We need 1,500 screws a year to lock the spindle of a dividing head, each turned by a hand lever with 100 N at 55 mm from the screw's axis, in oil and coolant. The screw lies in a 16 mm cross bore and draws two clamp pieces together; measured along the bore from the spindle's axis, the far piece is threaded M8 from 2 to 17 mm with the bore's floor at 19 mm, while on the near side the other piece, with an 8.4 mm hole, runs from 2 to 17 mm and carries a 1 mm shim of 8 x 14 mm. The bore opens at 46 mm on the near side, and the lever, 12 mm thick with an M10 stud, has to swing past the head of another control that ends at 60 mm.

The lever gives 100 N x 0.055 m = 5.5 Nm, so the screw pulls about 5.5 / (0.2 x 0.008) = 3.4 kN. On the 36.6 mm² of an M8 thread that is 93 MPa, which free-cutting steel carries, so I turn the screw from that and blacken it.

The thread is 19 mm long. It fills the far piece and stops where the near one begins, so only plain 8 mm shank passes through the near piece and the shim. The tip stays 2 mm off the bore's floor.

The head is 15.9 mm in diameter and sits 28 mm deep in the bore. Sideways push from the lever therefore goes mainly into the body, and little of it reaches the thread. The head runs out to 75 mm, with a cross hole threaded M10 at 68 mm. That puts the near side of the lever at 62 mm, 2 mm clear of the other control.

The model, in CadQuery:

```python
"""Lock screw. It draws the two cotters together, onto the spindle's tail."""

import cadquery as cq

EDGE = 0.5
LOCK_D = 8
LOCK_HEAD = 15.9
LOCK_END = 75
COTTER_Y = 2
COTTER_L = 15
SHIM_T = 1
COTTER_END = COTTER_Y + COTTER_L
LEVER_IN = 7
LOCK_STUD = 10

shank = (
    cq.Workplane("XY", origin=(0, 0, -COTTER_END))
    .circle(LOCK_D / 2)
    .extrude(2 * COTTER_END + SHIM_T)
    .faces("<Z")
    .edges()
    .chamfer(EDGE)
)

head = (
    cq.Workplane("XY", origin=(0, 0, COTTER_END + SHIM_T))
    .circle(LOCK_HEAD / 2)
    .extrude(LOCK_END - COTTER_END - SHIM_T)
    .edges("%CIRCLE")
    .chamfer(EDGE)
)

lever_hole = (
    cq.Workplane("YZ", origin=(0, 0, LOCK_END - LEVER_IN))
    .circle(LOCK_STUD / 2)
    .extrude(LOCK_HEAD, both=True)
)

screw = shank.union(head).cut(lever_hole)

result = screw
```
